Surplus powder falls down a stainless chute, 30 × 350 mm inside with 1.5 mm walls, into a bin that is pushed in sideways by hand; this piece ends the chute, carries the seal to the bin and stops the bin in place. From the chute's centre, the bin's lid has its leading edge at 81 mm and is 376 mm long, and the bin's handle starts 52 mm below the lid's top. An inflatable seal, 64 × 372 mm outside and 8 mm wide, fills the 4 mm over the lid at 1 bar; its 6 mm stem rises 183 mm from the centre, on the long axis. Two chutes a printer make 600 a year.

One folded piece can do all three jobs. I cut it from 3 mm stainless 304, which TIG-welds to the chute, and fold it once.

The flat part is 392 mm long and reaches 40 mm past the centre on the open side, so the whole seal has metal above it. Its opening is 30 × 350 mm like the chute's inside, which leaves no ledge for powder. A 7 mm hole passes the stem.

At 1 bar the 8 mm seal pushes up with 0.8 N per millimetre, about 11.5 mm outside the chute's wall. That gives 9.2 N mm per millimetre and 6 MPa in 3 mm sheet, so the plate stays flat.

The folded lip has its inner face at 81 mm, where the lid's edge meets it. It hangs 22 mm below the flat part, which is 18 mm below the lid's top. A bin pushed in at a slight tilt still meets it, and the handle stays clear.

The model, in CadQuery:

```python
"""Chute foot. Carries the bin's seal; the bin is pushed home against its lip.

X and Y start at the chute's centre, Z at the floor under the printer: the lid's top is at Z = 517.
"""

import cadquery as cq

SKIN = 1.5
OVERFLOW = (30, 350)

BIN_Z = (195, 515)
BIN_Y = 185
BIN_WIDTH = 160
BIN_TOP, BIN_SEAL, CHUTE_FLANGE = BIN_Z[1] + 2, (8, 4), 3
SEAL_TOP = BIN_TOP + BIN_SEAL[1]
BIN_STEM_Y = 183

lip = -BIN_WIDTH / 2 - 1

# Sheet folded along a path. Inside radius: one thickness
foot = (
    cq.Workplane("XZ")
    .moveTo(lip, SEAL_TOP - 22)
    .lineTo(lip, SEAL_TOP - CHUTE_FLANGE)
    .tangentArcPoint((CHUTE_FLANGE, CHUTE_FLANGE))
    .lineTo(40, SEAL_TOP)
    .lineTo(40, SEAL_TOP + CHUTE_FLANGE)
    .lineTo(lip + CHUTE_FLANGE, SEAL_TOP + CHUTE_FLANGE)
    .tangentArcPoint((-2 * CHUTE_FLANGE, -2 * CHUTE_FLANGE))
    .lineTo(lip - CHUTE_FLANGE, SEAL_TOP - 22)
    .close()
    .extrude(BIN_Y + 11, both=True)
)

flange = cq.Workplane("XY", origin=(0, 0, SEAL_TOP))
opening = flange.rect(*OVERFLOW).extrude(CHUTE_FLANGE).edges("|Z").fillet(SKIN)
stem_hole = flange.center(0, BIN_STEM_Y).circle(7 / 2).extrude(CHUTE_FLANGE)

result = foot.cut(opening).cut(stem_hole)
```
